The deck of an ironing board is 0.5 mm sheet and overhangs its two lengthwise rails by about 150 mm. A bracket on each side must support the overhang near mid-length. Datum: the rail web's outer face, at the deck's underside.

- Carry 100 N pressed on the deck's edge, 150 mm out.
- Attach to the rail's web and the deck's underside.
- Meet the web opposite the cross member, a channel 60 mm wide over its sides. These are welded to the web's inner face from 3.6 to 20 mm depth, and take the push of the bracket's lower edges, which would bend the 0.8 mm web alone.
- Clear the rail's lower flange, which reaches 14 mm outward at 22.7 mm depth.
- End inside the deck's rim. Within 30 mm either way along the rail, the rim's wall comes as near as 147 mm, and its rolled edge, from 140 mm outward, has its top at 9.5 mm depth.
- From 95 mm outward stay within 19 mm depth, where a lever swings.
- Must stand steam and condensation. Two per board, 200,000 a year.

This is a cantilever, so its depth belongs at the rail. The moment there is 100 N × 150 mm = 15 N m. A channel of 0.8 mm S235, 60 mm wide and 20 mm deep, has a section modulus of about 179 mm³ at its lower edge, which gives 84 MPa without counting the deck's help. The 20 mm also passes 2.7 mm above the rail's flange.

Toward the rim the sides taper to 8 mm. That carries the tip over the rolled edge, and keeps it well above the lever. At 144 mm long it stops 3 mm short of the rim's wall at the nearest point, so it can be tucked in under the rim before welding.

The wide flat back gives room for spot welds to the deck, and its 60 mm sets the sides in line with those of the cross member behind the web. A progressive die notches the taper in the flat strip, bends both sides and parts the piece; the 6 mm hole is its pilot. The same piece, turned round, serves both sides. Bare S235 would rust in the steam, so the bracket is painted together with the deck and rails once they are welded.

CAD program (CadQuery, mm):

```python
"""Outrigger. Carries the line of the cross member on from a rail, and tapers to end inside the rim.

x runs outward from the part's mid-length, 72 mm out from the rail's web; z = 0 is the deck's underside.
"""

import cadquery as cq

MEMBER_W = 60
PILOT_D = 6
OUTRIGGER_T, OUTRIGGER_H, OUTRIGGER_TIP, OUTRIGGER_L = 0.8, 20, 8, 144


def channel(length, width, depth, t):
    """A channel along x, open downward, with its back on z = 0."""
    bend = 1.5 * t
    outside = (
        cq.Workplane("XY", origin=(0, 0, -depth))
        .box(length, width, depth, centered=(True, True, False))
        .faces(">Z").edges("|X").fillet(bend + t / 2)
    )
    inside = (
        cq.Workplane("XY", origin=(0, 0, -depth - t))
        .box(length + 2, width - 2 * t, depth, centered=(True, True, False))
        .faces(">Z").edges("|X").fillet(bend - t / 2)
    )
    return outside.cut(inside)


end = OUTRIGGER_L / 2
taper = (
    cq.Workplane("XZ")
    .polyline([(-end, -OUTRIGGER_H), (end, -OUTRIGGER_H), (end, -OUTRIGGER_TIP)])
    .close()
    .extrude(MEMBER_W, both=True)
)
member = (
    channel(OUTRIGGER_L, MEMBER_W, OUTRIGGER_H, OUTRIGGER_T)
    .cut(taper)
    .faces(">Z").workplane(origin=(0, 0, 0))
    .hole(PILOT_D)
)

result = member
```
